- Two wheel beams of a robot rock on this cross shaft, one at each end and each by itself, through 12 degrees.
- Datum: the middle of the robot's width. The shaft's axis lies 12 mm below a mounting block.
- The block's underside is flat, 20 mm wide and 150 mm long across the robot. It has 6.6 mm holes at 25 and 65 mm each side, with M6 threads above them.
- Each beam has two flanged plastic bushes of 16.04 mm bore. It measures 37 mm over the flanges and is centred 102.5 mm out.
- The beams must stay on, with 0.3 mm end play in all.
- Load from each beam: 270 N upward on a ramp, about 108 mm out, and three times that at door thresholds.
- Wet floors and disinfectant mist.
- 200 a year.

The shaft needs a flat seat in the middle and round journals at its ends. Round bar would need flats milled on it, so I start from bright hexagon bar, 24 mm across flats. That puts the axis 12 mm below the block, and four 6.6 mm holes go straight through the flats.

Each end is turned to 15.97 mm, which leaves 0.07 mm in the bushes. The journal is 37.3 mm long from shoulder to end face. A large washer, 24 mm across, on an M8 screw in the end closes it, so the end play comes from turned lengths and not from how hard someone tightens. A plain M8 washer is 16 mm across and would slip into the bush, and the beam could come off.

At a threshold, 810 N acts about 24 mm from the shoulder. With a section modulus of 400 mm³ that gives 49 MPa. Stainless 303 carries this easily and turns cleanly. It stands wet floors, but its sulphur lets it pit early, and disinfectants with chlorine attack it. Where the robot sprays those, the shaft must be turned from 316, which is slower to cut and also strong enough. The ends have a 0.8 mm chamfer to lead into the bushes.

The part in OpenSCAD (millimetres):

```openscad
/* Bogie shaft. Hexagon bar, bolted flat under its block, with a journal at each end. A washer on each end face leaves the bogie its end play. Its axis is z, which runs across the robot from the middle of its width; y points down, away from the block. */

$fn = 96;
eps = 0.01;

CLEAR_6 = 6.6;  // clearance hole, ISO 273 medium
SHAFT_AF = 24;
JOURNAL_D = 16;
JOURNAL_PLAY = 0.03;
END_PLAY = 0.15;
SHAFT_TAP = 17;
SHAFT_BOLTS = [-65, -25, 25, 65];
CARRIER_Y = 102.5;
CARRIER_W = 35;
BUSH_FLANGE = [24, 1];

SHAFT_SHOULDER = CARRIER_Y - (CARRIER_W / 2 + BUSH_FLANGE[1] + END_PLAY);
SHAFT_END = CARRIER_Y + (CARRIER_W / 2 + BUSH_FLANGE[1] + END_PLAY);
JOURNAL_R = (JOURNAL_D - JOURNAL_PLAY) / 2;
JOURNAL_PROFILE = [
    [JOURNAL_R - 0.8, SHAFT_END],
    [JOURNAL_R, SHAFT_END - 0.8],
    [JOURNAL_R, SHAFT_SHOULDER]
];

module hexagon_bar() {
    linear_extrude(2 * SHAFT_SHOULDER, center = true)
        circle(r = SHAFT_AF / 2 / cos(30), $fn = 6);
}

module journals() {
    rotate_extrude()
        polygon(concat(
            [[0, SHAFT_END]],
            JOURNAL_PROFILE,
            [for (i = [2:-1:0]) [JOURNAL_PROFILE[i][0], -JOURNAL_PROFILE[i][1]]],
            [[0, -SHAFT_END]]
        ));
}

module bolt_holes() {
    for (z = SHAFT_BOLTS)
        translate([0, 0, z])
            rotate([90, 0, 0])
                cylinder(d = CLEAR_6, h = SHAFT_AF + 2 * eps, center = true);
}

module end_hole() {
    translate([0, 0, SHAFT_END - SHAFT_TAP])
        cylinder(d = 8, h = SHAFT_TAP + eps);
    translate([0, 0, SHAFT_END - SHAFT_TAP - 3])
        cylinder(d = 6.8, h = SHAFT_TAP + 3 + eps);
}

module shaft() {
    difference() {
        union() {
            hexagon_bar();
            journals();
        }
        bolt_holes();
        end_hole();
        mirror([0, 0, 1]) end_hole();
    }
}

shaft();
```
